Charge-air hoses on a turbocharged engine must not slip off their pipes. Design the raised stop that goes round each pipe end.

The pipe is mild steel, 60 mm outside. Measured from its end, the hose covers the first 30 mm, and its clamp band lies from 8.5 to 27.5 mm. The stop belongs at 4 mm, between the band and the pipe's end. The silicone hose has a bore of 59.6 mm and is pushed over the stop by hand, so nothing may cut it. Pressure inside reaches 1 bar, and the engine sways by several millimetres. There are four pipe ends on each set, so 2,400 stops a year.

At 1 bar the hose is pushed off with 0.1 N/mm² × 2,827 mm² = 283 N. A low ridge in front of the clamp is enough to hold that.

Rolling a bead into the tube would need a beading tool and another operation on a bent pipe. I use a ring of 2 mm round wire in S235, the pipe's own kind of steel, so it welds on readily. It is bent to an inside diameter of 60 mm and sits on the tube.

Its outside diameter is 64 mm, a step of 2 mm all round. The round section lets the hose slide over. Only the wire's two cut ends could cut it, so they are butted, welded shut as the ring is welded on, and ground smooth with the rest of the weld. Centred at 4 mm, the ring ends 3.5 mm before the clamp band.

The part in CadQuery (millimetres):

```python
"""Hose bead. The origin is the ring's centre, 4 mm from the pipe's end; z is the pipe's axis."""

import cadquery as cq

CHARGE_D = 60
BEAD_D = 2

result = (
    cq.Workplane("XZ")
    .center((CHARGE_D + BEAD_D) / 2, 0)
    .circle(BEAD_D / 2)
    .revolve(360, (-(CHARGE_D + BEAD_D) / 2, 0), (-(CHARGE_D + BEAD_D) / 2, 1))
)
```
